An eye swings on a 16 mm steel cross pin between two aluminium bars. Something must keep it in the middle.

- Datum: the middle of the pin. The bars' inner faces are at ±46.75 mm.
- The eye is 16 mm wide, 24 mm across at its smallest, and swings by about 12° on the pin as the arm moves.
- One spacer goes on each side of the eye. It slides on from the pin's end before the second bar is fitted.
- The pull goes from eye to pin. The spacer sees only small side pushes.
- It gets no grease, and dust is about.
- There are two such pins in each arm, so 80 spacers a year.

With hardly any load, what counts is that the spacer rubs dry on the eye without squeaking or scoring it. Acetal does that, and it is drilled and parted from rod in one chucking.

From the eye's side at 8 mm to the bar at 46.75 mm there are 38.75 mm. I make the spacer 38.5 mm long, so each side has 0.25 mm of play. The eye stays within that distance of the middle and never binds when the bars are bolted up.

The bore is 16.2 mm, loose enough to slide along the pin by hand. At 20 mm outside, the wall is 1.9 mm thick and the end face stays inside the smallest eye. Both ends are alike, so it can't be fitted the wrong way round.

CAD program (CadQuery, mm):

```python
"""Yoke spacer. The pin runs along z, and z = 0 is the end at the eye's side, 8 mm from the middle of the pin."""

import cadquery as cq

HOUSING = (80, 90, 195)
THRUST = (30, 16.2, 1.5)
END_PLAY = 0.25
BAR_IN = HOUSING[1] / 2 + THRUST[2] + END_PLAY
SPACER_D, SPACER_BORE = 20, 16.2
YOKE_STEM = 16
YOKE_SPACER = (SPACER_D, SPACER_BORE, BAR_IN - YOKE_STEM / 2 - END_PLAY)


def sleeve(d, bore, length):
    return cq.Workplane("XY").circle(d / 2).circle(bore / 2).extrude(length)


result = sleeve(*YOKE_SPACER)
```
